We need the removable half of a power module's case: top, left wall and rear. The case is 93 wide, 40 high and 220 deep. Measure in mm from its front lower left corner: x right, y back, z up.

The base's flanges lie under the top's right edge and inside the left wall's lower edge, with outer faces at z 39 and x 1. They are 1 thick with 0.8 inside bends, and the base's right wall, x 92 to 93, ends at y 219. Each flange has 8.5 long notches starting at y 107 and 200.5. Tapped M3 holes wait at x 49.5 and 87, y 6.5 under the top, and at y 33.2 and 213.5, z 12 on the left.

A fan 40 high, its corners rounded to 3.8, fills x 3 to 43, y 1 to 29. The inlet, x 58.8 to 78.8 with its top at z 36.9, sits in a panel cut-out open at the top. An earthing spring clips round a 7.5 bar at (46.5, 40).

At the rear, 3.3 l/s of air enters, a board edge leaves at z 5 to 6.6, and a bay key 3 high passes on the left at z 26 for the last 11. Inside, the same board's left edge runs at x 4 from y 31 to 218. Make 20,000 yearly.

The notches in the base decide how this cover closes: four hooks enter them, then slide 3.5 mm forward behind the flanges. The left hooks reach x 4.8, 0.8 mm under the board, so the cover can't drop straight in: lower it 8 mm to the left of its place, and move it right and down together over the last 9 mm. The hooks hold the seams between the ends, and four countersunk screws lock the slide. The toes have a sloped lead-in, and 0.25 mm of play lets them pass; at the bend above the upper toes 0.17 mm of it is left.

The piece is 1 mm galvanised DX51D from a progressive die, which suits 20,000 a year. The top is cut away 38 mm wide so that the fan can use the full height. Two folded lips come down to z 36.95 and shut the inlet into its open cut-out.

The rear has 56 square holes of 5 mm, about 1,400 mm² in all, so 3.3 l/s enters at only 2.4 m/s. The grille ends at z 10 and leaves the board edge free. A slot from z 24 to 28, open to the rear, clears the key. Two slots in the top leave the 7.5 mm bar for the earthing spring.

The part in CadQuery (millimetres):

```python
"""Cover. Top, left wall and rear grille; four hooks slide forward behind the base's flanges."""

import cadquery as cq

W, L, H = 93, 219, 40
T, R = 1, 0.8                       # sheet, inside bend radius
BEND = T + R
RELIEF = 1.2                        # slit beside a bend
HOOK_YS = (107, 200.5)
STEM = 4
TOE = 3.5
HOOK_PLAY = 0.25
LOW_NOTCH = (37.7, 46)
COVER_SCREWS = [(49.5, 6.5), (87, 6.5)]
EAR = 4.5                           # the left wall is screwed to an ear at each end
SIDE_SCREWS = [(y - EAR, 12) for y in (LOW_NOTCH[0], L - 1)]
KEY_Y, KEY_Z, KEY_X = 207.5, (24, 28), 2.1      # slot in the left wall for the bay's key, which stops a module that is upside down
SINK_D, SINK_HOLE = 5.8, 4.4        # countersinks of the cover screws
VENT, VENT_PITCH, VENT_COUNT, VENT_Z, GRILLE_Z = 5, 6.2, (14, 4), 24, 10    # rear grille
EAR_Z = (16.5, 34)
FAN_DEPTH = 28
FAN_X = 23
FAN_CUT = 38
INLET_X, INLET_Z, INLET_CUT = 68.8, 23.2, (20, 27.5)
STRIP_X, STRIP_Y, BRIDGE, STRIP_SLOT = W / 2, 40, 7.5, (30.4, 2)


def box(x0, x1, y0, y1, z0, z1):
    return cq.Workplane("XY", origin=(x0, y0, z0)).box(x1 - x0, y1 - y0, z1 - z0, centered=False)


def rounded(*corners):
    """A sketch from corners (u, v) or (u, v, radius)."""
    s = cq.Sketch().polygon([c[:2] for c in corners + corners[:1]])
    for u, v, r in (c for c in corners if len(c) == 3):
        s = s.reset().vertices(cq.selectors.NearestToPointSelector((u, v, 0))).fillet(r)
    return s.reset()


def folded(axis, line, start, end):
    """Sheet of one thickness on a middle line with one square bend, from start to end along the axis of the bend."""
    plane, origin, way = {"x": ("YZ", (start, 0, 0), 1), "y": ("XZ", (0, start, 0), -1)}[axis]
    a, b, c = [cq.Vector(*p) for p in line]
    u, v = (b - a).normalized() * (T / 2), (c - b).normalized() * (T / 2)
    outer, inner = b + u - v, b - u + v
    profile = rounded((a - v).toTuple()[:2], (outer.x, outer.y, BEND), (c + u).toTuple()[:2],
                      (c - u).toTuple()[:2], (inner.x, inner.y, R), (a + v).toTuple()[:2])
    return cq.Workplane(plane, origin=origin).placeSketch(profile).extrude(way * (end - start))


def finger_slots(z):
    slot = cq.Sketch().rect(*STRIP_SLOT).vertices().fillet(0.6).reset()
    return (cq.Workplane("XY", origin=(STRIP_X, STRIP_Y, z))
            .rarray(1, BRIDGE + STRIP_SLOT[1], 1, 2).placeSketch(slot).extrude(T))


m, front, edge, top = T / 2, T + 0.1, W - T, H - T / 2
cut0, cut1, fan_end = FAN_X - FAN_CUT / 2, FAN_X + FAN_CUT / 2, T + FAN_DEPTH + 0.2
lip0, lip1, lip_w = INLET_X - 9.6, INLET_X + 9.6, 4.8
stem_x, stem_z = W - T - HOOK_PLAY - m, 2.8     # middle planes of the upper and lower hooks
root_x, root_z = stem_x + m - BEND, stem_z - m + BEND
rear, grille0, grille1 = L + T - BEND, 3.2, W - 4

# top
cover = cq.Workplane("XY", origin=(0, 0, H - T)).placeSketch(
    rounded((BEND, front), (cut0, front), (cut0, fan_end, 0.5), (cut1, fan_end, 0.5), (cut1, front, 0.5),
            (lip0 - RELIEF, front), (lip0 - RELIEF, BEND), (lip0 + lip_w, BEND), (lip0 + lip_w, 3, 0.5), (lip1 - lip_w, 3, 0.5),
            (lip1 - lip_w, BEND), (lip1 + RELIEF, BEND), (lip1 + RELIEF, front), (edge, front, 0.5), (edge, L, 0.5),
            (grille1 + RELIEF, L), (grille1 + RELIEF, rear), (BEND, rear))
).extrude(T)
cover = cover.union(folded("y", [(cut0, top), (m, top), (m, T)], front, rear))  # left wall

for y in HOOK_YS:
    y0, y1 = y + 0.5, y + 0.5 + STEM
    cover = cover.cut(box(root_x, root_x + 5, y0 - TOE - 0.5, y1 + 2, H - T, H))
    cover = cover.cut(box(0, T, y0 - TOE - 0.5, y1 + 2, 0, root_z))
    cover = cover.union(folded("y", [(root_x - 1, top), (stem_x, top), (stem_x, H - 5.2)], y0, y1))
    cover = cover.union(folded("y", [(m, root_z + 1), (m, stem_z), (4.8, stem_z)], y0, y1))
    # toes with a lead-in
    upper_toe = cq.Workplane("YZ", origin=(stem_x - m, 0, 0)).placeSketch(
        rounded((y0, H - 5.2), (y0, H - 2.5), (y0 - TOE + 1, H - 2.5), (y0 - TOE, H - 3.2), (y0 - TOE, H - 5.2, 0.5))
    ).extrude(T)
    lower_toe = cq.Workplane("XY", origin=(0, 0, stem_z - m)).placeSketch(
        rounded((4.8, y0), (2 * T + HOOK_PLAY, y0), (2 * T + HOOK_PLAY, y0 - TOE + 1), (2.8, y0 - TOE), (4.8, y0 - TOE, 0.5))
    ).extrude(T)
    cover = cover.union(upper_toe).union(lower_toe)

for x in (lip0, lip1 - lip_w):                                  # lips over the inlet
    cover = cover.union(folded("x", [(3, top), (m, top), (m, INLET_Z + INLET_CUT[1] / 2)], x, x + lip_w))

cover = cover.union(folded("x", [(rear - 1, top), (L + m, top), (L + m, H - 4)], grille0, grille1))
# grille; its ear stops on the base's wall
grille = cq.Workplane("XZ", origin=(0, L, 0)).placeSketch(
    rounded((grille0, H - 4), (grille0, H - 3), (T, H - 3, 0.5), (T, GRILLE_Z, 1), (W - 2, GRILLE_Z, 1), (W - 2, EAR_Z[0], 0.5), (W, EAR_Z[0], 0.5),
            (W, EAR_Z[1], 0.5), (W - 2, EAR_Z[1], 0.5), (W - 2, H - 3, 0.5), (grille1, H - 3), (grille1, H - 4))
).extrude(-T)
vents = (
    cq.Workplane("XZ", origin=(W / 2, L, VENT_Z))
    .rarray(VENT_PITCH, VENT_PITCH, *VENT_COUNT)
    .placeSketch(cq.Sketch().rect(VENT, VENT).vertices().fillet(0.6).reset())
    .extrude(-T)
)
cover = cover.union(grille.cut(vents))

cover = (
    cover.copyWorkplane(cq.Workplane("XY", origin=(0, 0, H)))
    .pushPoints(COVER_SCREWS)
    .cskHole(SINK_HOLE, SINK_D, 90, depth=T)
)
cover = (
    cover.copyWorkplane(cq.Workplane("ZY"))
    .pushPoints([(z, y) for y, z in SIDE_SCREWS])
    .cskHole(SINK_HOLE, SINK_D, 90, depth=T)
)

# key slot
key_slot = cq.Workplane("YZ").placeSketch(
    rounded((KEY_Y, KEY_Z[0], 1), (L + 2, KEY_Z[0]), (L + 2, KEY_Z[1]), (KEY_Y, KEY_Z[1], 1))
).extrude(KEY_X)
cover = cover.cut(key_slot).cut(finger_slots(H - T))

result = cover
```
